A cordless laboratory instrument charges at 5 V when it is hung on its stand. The current enters through one metal contact in each side of the handle. Depths are from the seat that the contact's head rests on.
- Seat: a round recess 7.1 mm across in the polypropylene housing. The sloping outer skin lies about 0.3 to 1.3 mm further out, and the contact must stand proud of it.
- Behind the seat, a bore of 3.42 mm runs through 2.8 mm of plastic. The contact goes in from outside and must stay put.
- A battery bay's wall stands 5.8 mm behind the seat, and the lead has to turn off before it.
- Lead: 1 mm across. Soldering heat must not reach the housing.
- The face touches the stand many times a week and is wiped with 70% ethanol.
- Two in each instrument: 12,000 a year.

With 12,000 a year and a shape like a rivet, this is a job for a cold header. Brass C260 flows well under the punch, conducts and solders. Bare brass would tarnish under the wipes, so the contact is gilded.

The head is 7 mm across and 1.6 mm high, so it stands at least 0.3 mm above the highest part of the skin. Its rim is bevelled from 1 mm up, and the middle has a dimple 3 mm across.

The shank is smooth and 3.5 mm across, 0.08 mm over the bore, so it holds by its press fit. It is 4 mm long. That takes it through the 2.8 mm of plastic and leaves 1.8 mm before the bay's wall for the lead to turn.

A cup in the shank's end, 1.3 mm across and 2 mm deep, takes the lead. It is soldered on the bench and threaded through the bore first, so the housing never sees the heat.

The part in build123d (millimetres):

```python
"""Charging contact. Its lead is soldered into the cup on the bench and threaded through the housing; the lead's crimp goes into the plug afterwards."""

from build123d import *

CONTACT_D = 7
CONTACT_SHANK = 3.5
CONTACT_L = 4


def turned(profile, mode=Mode.ADD):
    """A profile of (radius, z) revolved about Z."""
    with BuildSketch(Plane.XZ) as section:
        Polygon(*profile, align=None)
    revolve(section.sketch, Axis.Z, mode=mode)


CONTACT_PROFILE = [(0, 2 - CONTACT_L), (0.6, 2 - CONTACT_L), (0.65, -CONTACT_L), (CONTACT_SHANK / 2 - 0.3, -CONTACT_L), (CONTACT_SHANK / 2, 0.5 - CONTACT_L),
                   (CONTACT_SHANK / 2, 0), (CONTACT_D / 2, 0), (CONTACT_D / 2, 1), (CONTACT_D / 2 - 0.6, 1.6), (1.5, 1.6), (0.8, 1), (0, 1)]

with BuildPart() as contact:
    turned(CONTACT_PROFILE)

result = contact.part
```
